Six positive plates of a battery cell must be joined to one terminal post, for 258 A and for the 12 N·m with which the terminal bolt is tightened. The datum is the middle of the row of lug tips. The lugs are lead, 20 mm wide and 5.5 mm thick, and stand upright at 19.6 mm pitch. The lead post is 32.5 mm across at its foot, which is level with the lug tips, 29 mm to one side of the row's middle. Packing lies 6.5 mm below the tips. The lowest acid is 13 mm above them at first, and 3 mm after plate growth; the joint should stay covered. On the side away from the post, metal of the other polarity begins 36 mm from the row. It can be reached only from above and the sides, and must last 15 years in sulfuric acid. We need 20,000 a year.

Lugs and post are lead, so the strap is lead with 3% antimony, cast in place: the melt fuses with all seven pieces at once and leaves no joint for acid to enter.

It is 12 mm thick: the lugs reach 6 mm into it from below and the post's foot 6 mm from above. It clears the packing by 0.5 mm. With the lowest acid at 13 mm above the lug tips, its top would start 7 mm under the acid but end 3 mm above it after plate growth, and the joint would not stay covered. So the container's designer is asked to raise the mark for the lowest acid by 5 mm: the top then starts 12 mm under it and ends 2 mm under it. The cell needs topping up a little sooner.

The bar along the lugs is 27 mm wide. The post joins at the middle, so each half carries the current of three plates: 129 A through 324 mm², or 0.4 A/mm². On the other side it leaves more than 20 mm to the opposite polarity.

A wing, 70 mm wide at its root, narrows round the post. The broad root spreads the bolt's torque along the row of lugs. The sides have 2 degrees of draft so that the mould lifts off.

The part in FreeCAD (millimetres):

```python
"""Positive strap."""

import math

import FreeCAD as App
import Part
from FreeCAD import Vector

POSITIVES = 6
LUG_X, LUG_W, LUG_H = 25, 20, 41
CAST_DRAFT = 3
TUBE_BORE = 8.6
CLOTH_T = 0.3
TOP_BAR_H, TOP_BAR_T = 10, 5.5
NEGATIVE_T = 5
TUBE_D = TUBE_BORE + 2 * CLOTH_T
SEPARATOR_T = 2.7
PLATE_PITCH = NEGATIVE_T + TUBE_D + 2 * SEPARATOR_T
POLE_X = 54
STRAP_T, STRAP_W, STRAP_END, STRAP_DRAFT = 12, 27, 3.5, 2
PAD_D, PAD_ROOT = 40, 70  # the strap's wing under the post
POST_D = 32.5  # the post's foot, a little wider than the plastic jacket higher up the post, so that the strap's die lifts off


def row(count, pitch):
    return [(i - (count - 1) / 2) * pitch for i in range(count)]


def lug(thick):
    """An upright plate, drafted both ways from the parting in its middle. Origin at its tip."""
    sections = []
    for y in (-thick / 2, 0, thick / 2):
        inset = abs(y) * math.tan(math.radians(CAST_DRAFT))
        x = LUG_W / 2 - inset
        top, bottom = -inset, inset - LUG_H - TOP_BAR_H / 2
        sections.append(Part.makePolygon([Vector(-x, y, bottom), Vector(x, y, bottom), Vector(x, y, top),
                                          Vector(-x, y, top), Vector(-x, y, bottom)]))
    return Part.makeLoft(sections, True, True)


def outline(corners, z):
    """The strap's rounded outline at height z; its draft starts from the corners given at z = 0."""
    grow = -z * math.tan(math.radians(STRAP_DRAFT))
    arcs = []
    for i, (x, y, radius) in enumerate(corners):
        corner = Vector(x, y, 0)
        before = (Vector(*corners[i - 1][:2], 0) - corner).normalize()
        after = (Vector(*corners[(i + 1) % len(corners)][:2], 0) - corner).normalize()
        half = before.getAngle(after) / 2
        inward = (before + after).normalize()
        centre = corner + inward * (radius / math.sin(half))
        tangent = radius / math.tan(half)
        convex = after.cross(before).z > 0
        scale = (radius + grow if convex else radius - grow) / radius
        points = (corner + before * tangent, centre - inward * radius, corner + after * tangent)
        arcs.append([centre + (p - centre) * scale + Vector(0, 0, z) for p in points])
    edges = []
    for i, arc in enumerate(arcs):
        edges.append(Part.LineSegment(arcs[i - 1][2], arc[0]).toShape())
        edges.append(Part.Arc(*arc).toShape())
    return Part.Wire(edges)


lugs = POSITIVES
lug_t = TOP_BAR_T

end, reach = ((lugs - 1) * PLATE_PITCH + lug_t) / 2 + STRAP_END, POLE_X - LUG_X

# x, y and radius of each corner, counterclockwise
plan = [
    (reach + PAD_D / 2, -PAD_D / 3, PAD_D / 2),
    (reach + PAD_D / 2, PAD_D / 3, PAD_D / 2),
    (STRAP_W / 2, PAD_ROOT / 2, STRAP_END),
    (STRAP_W / 2, end, STRAP_END),
    (-STRAP_W / 2, end, STRAP_END),
    (-STRAP_W / 2, -end, STRAP_END),
    (STRAP_W / 2, -end, STRAP_END),
    (STRAP_W / 2, -PAD_ROOT / 2, STRAP_END),
]
bar = Part.makeLoft([outline(plan, -STRAP_T / 2), outline(plan, STRAP_T / 2)], True, True)
for y in row(lugs, PLATE_PITCH):
    bar = bar.cut(lug(lug_t).translated(Vector(0, y, 0)))

# the post stands in the upper half of the strap
bar = bar.cut(Part.makeCylinder(POST_D / 2, STRAP_T, Vector(reach, 0, 0)))

result = bar
Part.show(result)
```
